This rod keeps a robot's wrist level by linking it to a lever at the elbow.

- Two parallel pins, 1,350 mm apart, take the rod. They point towards each other from opposite sides.
- Each pin carries a sealed roller bearing, 30 x 55 x 34 mm. It is pressed into the rod and put on, and later closed by a cap, from the pin's free end.
- The bearing starts 6 mm from the face on which its pin stands, against a collar 46 mm across that fills those 6 mm. The rod must stay 3 mm clear of that face and end within 55 mm of it.
- A hose post stands beside the rod, starting about 75 mm along it from the wrist's pin. Its nearest edge is 24.8 mm from the rod's centre line.
- Load: 4.3 kN along the rod, from a 640 Nm wrist moment on a 150 mm lever.
- Indoors, dusty, three shifts; 300 a year.

The post governs the thickness. A 40 mm round shank leaves 4.8 mm beside it. Strength is no issue: 4.3 kN on 1,257 mm² is 3.4 MPa, and a pin-ended iron bar of this size buckles only at about 116 kN.

Rod and eyes are one sand casting in ductile iron, which saves welding eyes to a bar and straightening it. The shank thickens to 46 mm near each eye.

Each eye is 50 mm wide and about 92 mm across, which leaves some 18 mm of iron round the bearing. The seat is bored 0.03 mm under 55 mm for a press fit, 47 mm deep, against a 3 mm shoulder, whose 49 mm opening clears the pin's collar by 1.5 mm all round. With the 3 mm gap, that shoulder puts the bearing 6 mm from the pin's face.

As the pins point towards each other, the two eyes are bored from opposite sides. Two cross holes, one near each eye, screw the casting to its fixture.

The part in FreeCAD (millimetres):

```python
"""Upper rod, along x from its eye at the elbow's lever to that at the wrist; y = 0 is the middle of its width."""

import FreeCAD as App
import Part
from FreeCAD import Vector

UPPER_ARM = 1350
STOCK = 4
LEAD_IN = 0.8
GRIP = 0.03
LINK_BEARING = (30, 55, 34)
EYE_R = 46
EYE_WIDTH = 50
EYE_SHOULDER = 3
EYE_BORE = 49
LEVEL_ROD_D, NECK_D = 40, 46
SEAM_ANGLE = 45
X = Vector(1, 0, 0)
Y = Vector(0, 1, 0)
Z = Vector(0, 0, 1)


def edges_at(shape, z):
    return [e for e in shape.Edges if abs(e.CenterOfMass.z - z) < 0.001]


def cast_eye(x, side):
    r, half = EYE_R - 1, EYE_WIDTH / 2
    eye = Part.makeCone(r, EYE_R, half, Vector(0, 0, -half)).fuse(Part.makeCone(EYE_R, r, half + STOCK))
    eye = eye.makeFillet(4, edges_at(eye, -half))
    eye = eye.makeFillet(6, edges_at(eye, half + STOCK))
    turn = App.Rotation(Z, 180 if side > 0 else 0) * App.Rotation(X, 90)
    return eye.transformed(App.Placement(Vector(x, 0, 0), turn).toMatrix())


def level_rod_outer(length, sides):
    neck_r, rod_r = NECK_D / 2, LEVEL_ROD_D / 2
    pieces = [
        Part.makeCylinder(neck_r, 72, Vector(0, 0, 0), X),
        Part.makeCone(neck_r, rod_r, 20, Vector(72, 0, 0), X),
        Part.makeCylinder(rod_r, length - 2 * 92, Vector(92, 0, 0), X),
        Part.makeCone(rod_r, neck_r, 20, Vector(length - 92, 0, 0), X),
        Part.makeCylinder(neck_r, 72, Vector(length - 72, 0, 0), X),
    ]
    rod = pieces[0].multiFuse(pieces[1:]).rotated(Vector(0, 0, 0), X, SEAM_ANGLE)
    for x, side in zip((0, length), sides):
        rod = rod.fuse(cast_eye(x, side))
    return rod.removeSplitter()


UPPER_ROD = (UPPER_ARM, (1, -1))

part = level_rod_outer(*UPPER_ROD)

bore_r = (LINK_BEARING[1] - GRIP) / 2
for x, side in zip((0, UPPER_ARM), UPPER_ROD[1]):
    mouth, inward, outward = Vector(x, side * EYE_WIDTH / 2, 0), Y * -side, Y * side
    part = part.cut(Part.makeCylinder(EYE_R + 3, STOCK + 2, mouth, outward))
    part = part.cut(Part.makeCylinder(bore_r, EYE_WIDTH - EYE_SHOULDER, mouth, inward))
    part = part.cut(Part.makeCylinder(EYE_BORE / 2, EYE_WIDTH + 2, mouth + outward, inward))

# Lead-ins of the bearings' bores
mouths = [e for e in part.Edges
          if isinstance(e.Curve, Part.Circle)
          and abs(e.Curve.Radius - bore_r) < 0.001
          and abs(abs(e.CenterOfMass.y) - EYE_WIDTH / 2) < 0.001]
part = part.makeChamfer(LEAD_IN, mouths)

# Holes by which a casting is screwed to its fixture
for x in (EYE_R + 12, UPPER_ARM - EYE_R - 12):
    part = part.cut(Part.makeCylinder(6.6 / 2, NECK_D + 2, Vector(x, -NECK_D / 2 - 1, 0), Y))

result = part
Part.show(result)
```
